- Takes 270 W from a power module into forced air; its seat should stay below 90 °C in 40 °C air.
- Datum: middle of the seat plane; y along the upward airflow, mm.
- Module: 122 × 62, centred at (0, −2), M5 screws at (±55, −27) and (±55, 23) tightened to 3–6 Nm. It needs a seat flat to 0.05.
- The seat plane also bears on a plastic partition, with M4 screws at (±70.65, ±53).
- Earth connections: M4 at (0, −48) and (−54.95, −41).
- Duct: 181 wide, 83 deep from the seat plane, free from y −64.2 to y 73.
- An 80 mm fan above draws the air through.
- The whole drive may weigh 5 kg, so mass counts.
- Quantity: 20,000 a year.

A 50 K rise is allowed. I choose 22 fins, 72 mm high and 128 mm long, which give 22 × 2 × 0.072 × 0.128 = 0.41 m². I estimate a 39 K rise, still to be tested. With the 10 mm base the section is 82 mm deep and leaves 1 mm to the back of the duct.

The section is constant along the air, so it is extruded in 6063-T6 and sawn to length. Only the seat is milled, because an extruded face won't reliably hold 0.05 mm. Drilling and tapping follow in the same set-up.

The 7.85 mm fin pitch comes from the module: seven pitches are 54.95 mm, so its screws at 55 mm come out midway between fins. The root gap is 5.55 mm, which lets an M5 thread run through the full 10 mm base, two diameters, without cutting a fin. The other holes also lie in gaps.

Fins taper from 2.3 to 1.6 mm, saving mass where little heat flows. The sink weighs about 1.6 kg. The price is deep, narrow gaps, hard on the die.

The model, in CadQuery:

```python
"""Heat sink. The origin is in the seat plane, 37 mm below the seat's middle: y here is the brief's y plus 37."""

import cadquery as cq


def both(x, *ys):
    """Places left and right of the centre line."""
    return [(side * x, y) for y in ys for side in (-1, 1)]


SINK_L, SINK_Y, SINK_BASE = 128, 37, 10
FIN_COUNT, FIN_PITCH, FIN_H, FIN_ROOT, FIN_TIP = 22, 7.85, 72, 2.3, 1.6  # 39 K above the air at 270 W
SINK_SCREWS = both(9 * FIN_PITCH, -16, 90)
MODULE_Y = 35
MODULE_HOLES = both(55, -25, 25)
MODULE_SCREWS = [(x, y + MODULE_Y) for x, y in MODULE_HOLES]
EARTH_FOOT_Y = -11
EARTH_POST = (-7 * FIN_PITCH, -4)  # earths the power board's filter to the heat sink


def sink_section():
    """The extruded section, with the module's seat at the top."""
    points = []
    for k in range(FIN_COUNT):
        x, tip = (k - (FIN_COUNT - 1) / 2) * FIN_PITCH, -SINK_BASE - FIN_H
        points += [(x - FIN_ROOT / 2, -SINK_BASE), (x - FIN_TIP / 2, tip), (x + FIN_TIP / 2, tip), (x + FIN_ROOT / 2, -SINK_BASE)]
    return [(points[0][0], 0), *points, (points[-1][0], 0)]


sink = (
    cq.Workplane("XZ", origin=(0, SINK_Y, 0))
    .polyline(sink_section())
    .close()
    .extrude(SINK_L / 2, both=True)
    .copyWorkplane(cq.Workplane("XY"))
    .pushPoints(SINK_SCREWS + [(0, EARTH_FOOT_Y), EARTH_POST])
    .hole(4, SINK_BASE)  # tapped M4
    .copyWorkplane(cq.Workplane("XY"))
    .pushPoints(MODULE_SCREWS)
    .hole(5, SINK_BASE)  # tapped M5
)

result = sink
```
